A carriage drives itself along a welded girder by a pinion on a gear rack. The rack can't lie on the girder's thin web, so two of these bars, end to end, carry it.

- Web: 10 mm steel plate, upright. It may bow a few millimetres with the girder.
- Rack: 29 x 29 mm, 10 m long in all, in lengths of 2 m. It is screwed on sideways, teeth down; the side toward the web must lie flat and straight, 44.5 mm off it.
- Rack holes, in one line, from the middle of each bar: M8 screws every 125 mm, the first at 62.5 mm; 10 mm dowels at 0, ±1,000 and ±2,000 mm. Screws reach in 15 mm, dowels 13 mm.
- Tooth force along the rack: up to 5.7 kN.
- Indoors, oil mist.
- 24 a year.

The seat has to be straight after welding, so the bar starts as 25 x 50 mm bright flat, sawn to 5 m. It is welded on and milled down to 44.5 mm with the finished girder. The 5.5 mm of stock takes up the bow.

The 25 mm width leaves 7.5 mm of steel on each side of a dowel. S235 welds easily and is strong enough: if the screws held nothing, the two dowels in a length of rack would pass 5.7 kN into it at a bearing pressure of 22 MPa.

There are 40 M8 holes, 24 mm deep, and five dowel holes, 18 mm deep, all blind. The dowel holes are drilled and reamed last, through the rack once it is set, because holes drilled apart wouldn't line up. They are 0.02 mm under size, so the dowels stay put.

The part in build123d (millimetres):

```python
"""Girder rack pad."""

from build123d import *

DOWEL_GRIP = 0.02  # a hole that keeps a dowel is reamed so much under size
BLOCK_H = 60
PAD_T = 19.5
RACK_CLEAR = 6
RACK_PITCH = 125
TRAVEL = dict(name="Travel", module=3, rack=29, rack_hole=17, rack_seat=20, rack_screw=(8, 35), pad=25, pin=(10, 40), pin_pitch=1000,
              plate=(180, 220), bolts=(120, 176), dowels=[(0, -88), (0, 88)], window=130, floor=12, case=120, spigot=90, spigot_h=8,
              pcd=108, screws=4, screw=(8, 25), journal=45, shaft=32, hub=50, key=(10, 8, 50), felt=150, felt_window=80,
              motor=130, motor_l=280, motor_spigot=110, motor_pcd=145, motor_shaft=(24, 55), motor_screw=(8, 30))
Y_RACK_L = 10000
ON = (Align.CENTER, Align.CENTER, Align.MIN)
RACK_PAD_H = PAD_T + BLOCK_H - RACK_CLEAR - TRAVEL["rack"]


def row(count, pitch, middle=0):
    return [middle + (k - (count - 1) / 2) * pitch for k in range(count)]


def rounds(d, low, high, points=((0, 0),), mode=Mode.ADD, place=Location()):
    with Locations(*[place * Pos(x, y, low) for x, y in points]):
        Cylinder(d / 2, high - low, align=ON, mode=mode)


def bores(d, low, high, points=((0, 0),), place=Location()):
    rounds(d, low, high, points, Mode.SUBTRACT, place)


def blocks(a, b, low, high, points=((0, 0),), mode=Mode.ADD, place=Location()):
    with Locations(*[place * Pos(x, y, low) for x, y in points]):
        Box(a, b, high - low, align=ON, mode=mode)


def rack_holes(length, x=0):
    return [(x, y) for y in row(round(length / RACK_PITCH), RACK_PITCH)]


def rack_pins(size, length, x=0):
    return [(x, y) for y in row(round(length / size["pin_pitch"]), size["pin_pitch"])]


length = Y_RACK_L / 2

with BuildPart() as p:
    blocks(TRAVEL["pad"], length, 0, RACK_PAD_H)
    bores(8, RACK_PAD_H - 24, RACK_PAD_H, rack_holes(length))
    bores(TRAVEL["pin"][0] - DOWEL_GRIP, RACK_PAD_H - 18, RACK_PAD_H, rack_pins(TRAVEL, length))

result = p.part
```
